One is needed in each of 400 cylinders a year, to hold a ball screw's journal in two angular-contact bearings. Take the end face of the bearings' inner ring as datum. The ring is 20 mm in bore and 28.8 mm outside, and the journal carries an M20 × 1 thread from 1 to 16 mm beyond the datum, where a pulley begins. A fixed plate with a 38 mm hole surrounds this space. The screw pulls on the part with up to 10 kN, turns at 600 rpm and reverses at every stroke, so the part must not work loose. It must be tightened with a common spanner before the surrounding plate goes on.

The nut must press squarely on the inner ring, hold 10 kN and stay put under reversal. It is turned from C45 hexagon bar, so the spanner flats come with the stock: 31.75 mm takes a 32 spanner, and the 36.7 mm corners turn inside the 38 mm hole.

It is 12 mm long and leaves 4 mm before the pulley. The journal's thread fills 11 mm of it: 10,000 / (π × 19.4 × 11 × 0.5) gives about 30 MPa in shear.

A nose 28 mm across and 1 mm high touches the inner ring only. Nose and thread are cut in one chucking, so the nose doesn't tilt the ring. Two M4 cross holes, 5 mm from the outer end, open on flats 120° apart. Their brass-tipped screws lock on the journal without marking its thread. Both ends of the hexagon are bevelled.

CAD program (CadQuery, mm):

```python
"""Bearing nut. Its outer end lies on z = 0; its nose ends at z = 12, on the inner ring's end face, the brief's datum."""

import math
import cadquery as cq

THRUST = (20, 47, 14)
LOCK_NUT_AF = 31.75
LOCK_NUT_L = 12
LOCK_NOSE_D = 28
LOCK_NOSE_L = 1
LOCK_FACE_D, LOCK_CORNER_D, LOCK_BEVEL = 31, 37, 1.7
SET_SCREW = 4
SET_SCREW_Z = 5
SET_SCREW_ANGLES = (30, 150)

shoulder = LOCK_NUT_L - LOCK_NOSE_L
turned = (
    cq.Workplane("XZ")
    .polyline([
        (THRUST[0] / 2, 0),
        (LOCK_FACE_D / 2, 0),
        (LOCK_CORNER_D / 2, LOCK_BEVEL),
        (LOCK_CORNER_D / 2, shoulder - LOCK_BEVEL),
        (LOCK_FACE_D / 2, shoulder),
        (LOCK_NOSE_D / 2, shoulder),
        (LOCK_NOSE_D / 2, LOCK_NUT_L),
        (THRUST[0] / 2, LOCK_NUT_L),
    ])
    .close()
    .revolve(360, (0, 0), (0, 1))
)

# M20 x 1; its nose presses on the inner rings
nut = (
    cq.Workplane("XY")
    .polygon(6, LOCK_NUT_AF / math.cos(math.radians(30)))
    .extrude(LOCK_NUT_L)
    .intersect(turned)
)

set_screw_hole = cq.Workplane("YZ", origin=(0, 0, SET_SCREW_Z)).circle(SET_SCREW / 2).extrude(LOCK_NUT_AF)
for angle in SET_SCREW_ANGLES:
    nut = nut.cut(set_screw_hole.rotate((0, 0, 0), (0, 0, 1), angle))

result = nut
```
